- Keeps the two carbon caps of a drone's half wing apart and carries the shear between them.
- Datum: y outward from the aircraft's centreline, z up from the wing's flat underside.
- Lower cap: 15 wide, upper face at z = 3.0, out to y = 720.
- Upper cap: underside at about z = 21.3 at the centreline, 17.0 at y = 625 and 14.2 at y = 720, straight between.
- A root rib fills the wing from y = 30 to 60, and a centre rib reaches y = 12. Each has a window 6.3 wide and about 7.5 tall, centred on z = 12, to locate this piece. The other half's web comes up to the centreline.
- The foam core has a slot 6.2 wide.
- Gust load: 290 N upward at y = 440, held at the root rib. Dry inside the wing.
- 120 a year.

Shear between two caps asks for a thin, upright plate that glues well along both edges. I take 6 mm plywood, laser-cut; it slides into the core's slot with 0.1 mm a side.

The web runs to y = 720, where the caps end. Its edges follow them with 0.1 mm for glue, so it falls from about 18 mm tall beside the root rib to 11 mm at the outer end. Beside the rib, the peak shear is 1.5 x 290 / (17.7 x 6) = 4.1 MPa.

At y = 60.5 it steps down to a tongue 7 mm tall, which passes through the root rib into the centre rib and stops 1 mm short of the centreline. The tongue lines up the half wing during bonding. Alone it would see 10 MPa of shear at the step, too near plywood's limit, and 290 x 380 / (6 x 7² / 6) = 2250 MPa of bending, far past it. So the glued caps must carry the bending there, and caps and skins must share the shear. That joint should be tested first.

CAD program (CadQuery, mm):

```python
"""Spar web, drawn flat: x is the brief's y (outward), y is the brief's z (up), and the thickness lies evenly about z = 0."""

import cadquery as cq

LEFT, RIGHT = 1, -1
SIDES = (LEFT, RIGHT)
GLUE = 0.1
WING_ROWS = [(0, -48, -283), (625, -71, -267), (942, -114, -239)]  # y, leading edge, trailing edge
THICKNESS, PARTING, TRAILING, WEDGE = 0.104, 4, 1.6, 0.205
SKIN = 0.9
HINGE_X = -220
SPAR_X, SPAR_HALF, CAP_W, CAP_T, WEB_T, WEB_TONGUE = -125, 720, 15, 2, 6, (8.5, 15.5)  # carbon caps on a plywood web
RIB_Y = 45
RIB_T = 30


def between(rows, x):
    """The row at x, on straight lines through the given rows."""
    k = min(max(sum(r[0] <= x for r in rows) - 1, 0), len(rows) - 2)
    t = (x - rows[k][0]) / (rows[k + 1][0] - rows[k][0])
    return [a + (b - a) * t for a, b in zip(rows[k][1:], rows[k + 1][1:])]


def wing_runs(y):
    """The aerofoil's upper Bezier curves at y, as (x, z): over the nose, and from the crest back to the hinge line."""
    lead, trail = between(WING_ROWS, abs(y))
    chord = lead - trail
    crest, knee = lead - 0.3 * chord, HINGE_X
    run, top, edge = crest - knee, THICKNESS * chord, TRAILING + WEDGE * (knee - trail)
    over = [(lead, PARTING), (lead - 0.004 * chord, PARTING + 0.52 * (top - PARTING)), (lead - 0.14 * chord, top), (crest, top)]
    back = [over[-1], (crest - 0.35 * run, top), (knee + 0.3 * run, edge + 0.3 * run * WEDGE), (knee, edge)]
    return over, back


def bezier(a, b, c, d, t):
    """A cubic Bezier curve's value at t."""
    s = 1 - t
    return s**3 * a + 3 * s**2 * t * b + 3 * s * t**2 * c + t**3 * d


def wing_height(x, y):
    """The upper skin's outside above the flat underside."""
    over, back = wing_runs(y)
    xs, zs = zip(*(over if x >= over[-1][0] else back))
    near, far = 0.0, 1.0  # x falls steadily along each curve
    for _ in range(50):
        t = (near + far) / 2
        if bezier(*xs, t) > x:
            near = t
        else:
            far = t
    return bezier(*zs, near)


SPAR_YS, CAP_BOTTOM = (0, WING_ROWS[1][0], SPAR_HALF), SKIN + GLUE

# The upper cap's top, which lies under the skin, at each of the spar's stations.
CAP_ROWS = [(y, round(min(wing_height(SPAR_X + s * CAP_W / 2, y) for s in SIDES) - SKIN - GLUE / 2, 2)) for y in SPAR_YS]


def cap_top(y):
    return between(CAP_ROWS, abs(y))[0]


shoulder, low, (z0, z1) = RIB_Y + RIB_T / 2 + 0.5, CAP_BOTTOM + CAP_T + GLUE, WEB_TONGUE
top = [(y, cap_top(y) - CAP_T - GLUE) for y in (*reversed(SPAR_YS[1:]), shoulder)]

result = (
    cq.Workplane("XY")
    .polyline([(1, z0), (shoulder, z0), (shoulder, low), (SPAR_HALF, low), *top, (shoulder, z1), (1, z1)])
    .close()
    .extrude(WEB_T / 2, both=True)
)
```
